A rodless air cylinder has two bands along its slot, a soft inner one and a steel outer one. This piece, one on each end cap, clamps the inner band and gives the outer band's tensioner something to pull on.

Datum: the barrel's end, x outward, heights from the floor of the cap's notch.
- Notch 19.3 mm wide, open upward; M4 thread in its floor at x 30.5, 9.5 mm deep.
- Inner band on the floor: 14 mm wide, 4.5 mm high, its underside hollowed by 1 mm in the middle, pierced for that screw, pulling with about 30 N. It must be gripped without being crushed by over-tightening.
- Tensioner: slides in x, up to x 18.5. Its M4 × 20 draw screw lies at height 15 mm, and its tip reaches x 26.
- Cover: inside wall at x 37, ceiling at height 21 mm.
- Both screws must be reachable with the cover off.

2,000 a year, -20 to +80 °C.

The loads are small and the notch is 19.3 mm wide, so the anchor is cut from stock 19 mm square bar in 6061-T6. It needs only milling, drilling and tapping, then black anodising.

A channel 14.4 mm wide and 3.6 mm high runs underneath. It presses the band from 4.5 mm down to 3.6 mm, mostly by flattening its hollow underside, and then the two side legs stand on the notch's floor. However hard the screw is turned, the metal sets the squeeze.

The outer part, from x 26.5 to 36.5, is milled down to 8.5 mm. An M4 × 16 screw there puts 7.5 mm of thread into the cap.

The inner part keeps the bar's full 19 mm, 2 mm under the cover, to carry the draw screw's thread at height 15 mm. It starts at x 19, just clear of the tensioner, and gives the screw 7 mm of thread.

The model, in CadQuery:

```python
"""Band anchor. Stands on the notch's floor and clamps the inner band, through whose hole its screw goes."""

from math import sqrt
import cadquery as cq

BORE = 50
CAP_L = 40
AXIS_Z = 50
INNER_W = 14
INNER_Z = AXIS_Z + sqrt(BORE**2 - INNER_W**2) / 2  # where its edges meet the bore
ARCH_Z = 89
ANCHOR_X, ANCHOR_STEP_X, ANCHOR_END, ANCHOR_BAR, ANCHOR_T = 19, 26.5, 36.5, 19, 8.5
CHANNEL_W, CHANNEL_H = INNER_W + 0.4, 3.6  # squeezes the inner band by a fifth
ANCHOR_SCREW_X = 30.5
M4_CLEAR = 4.5
DRAW_SIZE, DRAW_LENGTH = 4, 9  # draw screw thread

channel = cq.Workplane("XY").box(2 * CAP_L, CHANNEL_W, CHANNEL_H, centered=(True, True, False))
screw_hole = cq.Workplane("XY", origin=(ANCHOR_SCREW_X, 0, 0)).circle(M4_CLEAR / 2).extrude(ANCHOR_T)
draw_hole = (
    cq.Workplane("YZ", origin=(ANCHOR_X, 0, ARCH_Z - INNER_Z))
    .circle(DRAW_SIZE / 2)
    .extrude(DRAW_LENGTH)
)

anchor = (
    cq.Workplane("XZ")
    .polyline([
        (ANCHOR_X, 0),
        (ANCHOR_END, 0),
        (ANCHOR_END, ANCHOR_T),
        (ANCHOR_STEP_X, ANCHOR_T),
        (ANCHOR_STEP_X, ANCHOR_BAR),
        (ANCHOR_X, ANCHOR_BAR),
    ])
    .close()
    .extrude(ANCHOR_BAR / 2, both=True)
    .cut(channel)
    .cut(screw_hole)
    .cut(draw_hole)
)

result = anchor
```
